The yoke hangs a lighter's lid on its 1.94 mm axle and takes the throwing spring's 26 N. Sizes are from the axle, lid shut. The lid's underside is 5.55 mm up, with a 2.5 mm hole 0.5 mm in front and a 1.25 mm locating hole 3.0 mm in front, 0.5 mm right. Its skirt starts 3 mm up, curving at 8.4 mm radius about a point 4.9 mm in front. Between the bearings go a spark wheel, 8 mm across, and a thin pawl at its right, together 4.55 mm wide from 1.8 mm left of the middle. The wheel meets the pawl with a 3.6 mm hub, 0.32 mm long. The pawl has a 1.3 mm locating hole 2.7 mm behind. A crank pin with a 1.2 mm stud sits on the left, standing out 0.95 mm, 3.3 mm from the axle and 8 degrees behind straight down. The axle's posts stand 3.7 mm either side of the middle. The floor is 6.7 mm below. The thumb presses with 50 N; 20,000 a year.

Two bearings joined over the wheel make a U, which a progressive die pierces and bends from 0.76 mm C260 strip. The ears' inner faces are 4.68 mm apart, so wheel and pawl have 0.13 mm of play, and the axle holes are reamed in line after bending. The web's 2.5 mm hole touches the left bend, which would pull it out of round, so it is not pierced but drilled after bending.

The thumb's 50 N bends the web with about 66 N mm. Beside the 2.5 mm hole it is 3.8 mm wide in all, which gives 180 MPa, about half the yield of half-hard strip.

Behind, the ears reach 4.4 mm to back up the pawl, but 2.6 mm up they step in to 2.1 mm and so clear the lid's skirt. Their rounded lower corners swing at 5.4 mm, clear of the floor.

Two half-sheared pegs, 1.2 mm wide and 0.4 mm high, locate lid and pawl without extra parts. The left ear is countersunk for the crank pin, and a 2 mm hole opposite lets the riveting punch through.

The model, in CadQuery:

```python
"""Yoke."""

from math import cos, radians, sin
import cadquery as cq

PLAY = 0.1
SNUG = 0.05
AXLE_SEAT = 2
POST_X = 3.7
LID_UNDER = 5.55
BUTTON_Y = -0.5
BUTTON_STUD = 2.4
YOKE_T, EAR_LEFT, EAR_RIGHT, EAR_FRONT, EAR_REAR = 0.76, -2.6, 3.6, -4.2, 4.4
YOKE_BEND, WEB_REAR, EAR_STEP, EAR_LOW, EAR_R = 0.61, 2.1, 2.6, -5, 3
PEG_D, PEG_H, PAWL_PEG, LID_PEG = 1.2, 0.4, 2.7, -3  # half-sheared pegs key the pawl and the lid to the yoke
WEB_X = (EAR_LEFT + EAR_RIGHT) / 2
PAWL_X = EAR_RIGHT - YOKE_T
CRANK_R, CRANK_ANGLE, PIN_D, PIN_SINK, ACCESS_D = 3.3, 8, 1.2, 0.35, 2  # the riveting punch passes through the right ear
CRANK = (CRANK_R * sin(radians(CRANK_ANGLE)), -CRANK_R * cos(radians(CRANK_ANGLE)))
EAR = [(EAR_FRONT, LID_UNDER), (EAR_FRONT, EAR_LOW, EAR_R), (EAR_REAR, EAR_LOW, EAR_R), (EAR_REAR, EAR_STEP, 1.8),
       (WEB_REAR, EAR_STEP, 0.4), (WEB_REAR, LID_UNDER)]


def block(inset):
    """The yoke's envelope, inset at the sides and the top, with its bends rounded."""
    left, right, top, bend = EAR_LEFT + inset, EAR_RIGHT - inset, LID_UNDER - inset, YOKE_BEND + YOKE_T - inset
    return (
        cq.Workplane("XY")
        .box(right - left, 2 * EAR_REAR, top - EAR_LOW, centered=(False, True, False))
        .edges("|Y and >Z")
        .fillet(bend)
        .translate((left, 0, EAR_LOW))
    )


ear = (
    cq.Workplane("YZ", origin=(-POST_X, 0, 0))
    .circle(AXLE_SEAT / 2)
    .polyline([c[:2] for c in EAR])
    .close()
    .extrude(2 * POST_X)
)
for u, v, radius in (c for c in EAR if len(c) == 3):
    ear = ear.edges(cq.selectors.NearestToPointSelector((0, u, v))).fillet(radius)

yoke = block(0).cut(block(YOKE_T)).intersect(ear)
yoke = (
    yoke.copyWorkplane(cq.Workplane("XY", origin=(0, 0, LID_UNDER)))
    .pushPoints([(0, BUTTON_Y)])
    .hole(BUTTON_STUD + PLAY)
)
yoke = (
    yoke.copyWorkplane(cq.Workplane("YZ", origin=(EAR_LEFT + YOKE_T, 0, 0)))
    .pushPoints([CRANK])
    .cskHole(PIN_D + SNUG, PIN_D + SNUG + 2 * PIN_SINK, 90, YOKE_T)
)
yoke = (
    yoke.copyWorkplane(cq.Workplane("YZ", origin=(EAR_RIGHT, 0, 0)))
    .pushPoints([CRANK])
    .hole(ACCESS_D, YOKE_T)
)

pawl_peg = cq.Workplane("YZ", origin=(PAWL_X - PEG_H, PAWL_PEG, 0)).circle(PEG_D / 2).extrude(PEG_H)
lid_peg = cq.Workplane("XY", origin=(WEB_X, LID_PEG, LID_UNDER)).circle(PEG_D / 2).extrude(PEG_H)
yoke = (
    yoke.union(pawl_peg)
    .cut(pawl_peg.translate((YOKE_T, 0, 0)))
    .union(lid_peg)
    .cut(lid_peg.translate((0, 0, -YOKE_T)))
)

result = yoke
```
